Two of these a year hang the wheel motors under a robot's floor plate. Take the centre of the motor's front face as datum, with the shaft pointing forward.

The motor is 63 mm in diameter, 215 mm long behind its face, and weighs 2.7 kg. Its face has a 40 mm boss, 4 mm high, and four M5 threads on a 52 mm circle, at 45 degrees to the vertical. The floor plate's underside is 42.2 mm above the shaft. It has two 6.6 mm holes, 36 mm to each side of the shaft and 26 mm behind the face, for M6 bolts with nuts underneath.

A belt pulls sideways on the shaft, nearly level and square to it, 25 mm ahead of the face, with 500 N at peak. The motor's torque is then 12 N m, in either direction. The pulley's flange starts 10 mm ahead of the face, and screw heads must clear it. Use is indoors, with dust from the floor.

The belt's 500 N is the load that matters, so the plate that holds the motor stands in the plane of that pull and takes it edge-on. A second leg, folded back over the motor, meets the floor plate. That makes a plain angle: 4 mm mild steel, laser cut, folded once and painted.

The motor's weight bends it the weak way: 2.7 × 9.81 × 0.108 = 2.9 N m. At the fold, 92 mm wide, that is 2,900 / 245 = 12 MPa. The belt pulls 23 mm ahead of the sheet and twists it with another 3 × 11,500 / (92 × 16) = 23 MPa.

The upright is 76 mm high, with a 40.3 mm hole that centres the boss and four 5.5 mm holes for the M5 screws. With 4 mm of sheet and 3.7 mm heads, 2.3 mm remain to the pulley. The foot is 42 mm long. Its bolt holes lie 12 mm from the edge and beside the motor's body, so the nuts can be reached. The pull's tilting moment, 500 × 0.042 = 21 N m, and the motor's torque of 12 N m add up to 33 N m in one direction. That becomes 33 / 0.072 = about 460 N at each bolt. The bolts stand 28 mm behind the middle of the sheet, so this force bends the foot the weak way: on half its width, 460 × 28 / (46 × 16 / 6) = 105 MPa, less than half of mild steel's yield of 235 MPa.

CAD program (CadQuery, mm):

```python
"""Motor bracket. About the motor's face; z along its shaft, x up."""

import cadquery as cq

CLEAR = {2.2: 2.5, 2.9: 3.4, 3.9: 4.5, 2.5: 2.9, 3: 3.4, 4: 4.5, 5: 5.5, 6: 6.6, 8: 8.5, 10: 11}  # clearance holes
BLOCK_H = 30.2
MOTOR_DROP = 12
MOTOR_FACE = 81
MOTOR_PCD = 52
MOTOR_BOSS = 40
BRACKET_SHEET, BRACKET_W, BRACKET_FOOT, BRACKET_LEG, BRACKET_HOLE, BRACKET_BOLTS = 4, 92, 42, 76, MOTOR_BOSS + 0.3, (-36, 36)
BRACKET_TOP = BLOCK_H + MOTOR_DROP

BRACKET_BOLT_Y = MOTOR_FACE + BRACKET_SHEET - BRACKET_FOOT + 12

t, top = BRACKET_SHEET, BRACKET_TOP
bracket = (
    cq.Workplane("XZ")
    .polyline([
        (top - BRACKET_LEG, 0),
        (top - t, 0),
        (top - t, t - BRACKET_FOOT),
        (top, t - BRACKET_FOOT),
        (top, t),
        (top - BRACKET_LEG, t),
    ])
    .close()
    .extrude(BRACKET_W / 2, both=True)
    .edges(cq.selectors.NearestToPointSelector((top - t, 0, 0)))
    .fillet(t)
    .edges(cq.selectors.NearestToPointSelector((top, 0, t)))
    .fillet(2 * t)
)
bracket = (
    bracket.faces(">Z")
    .workplane(origin=(0, 0, 0))
    .hole(BRACKET_HOLE)
    .faces(">Z")
    .workplane(origin=(0, 0, 0))
    .polarArray(MOTOR_PCD / 2, 45, 360, 4)
    .hole(CLEAR[5])
    .faces(">X")
    .workplane(origin=(0, 0, 0))
    .pushPoints([(y, BRACKET_BOLT_Y - MOTOR_FACE) for y in BRACKET_BOLTS])
    .hole(CLEAR[6])
)

result = bracket
```
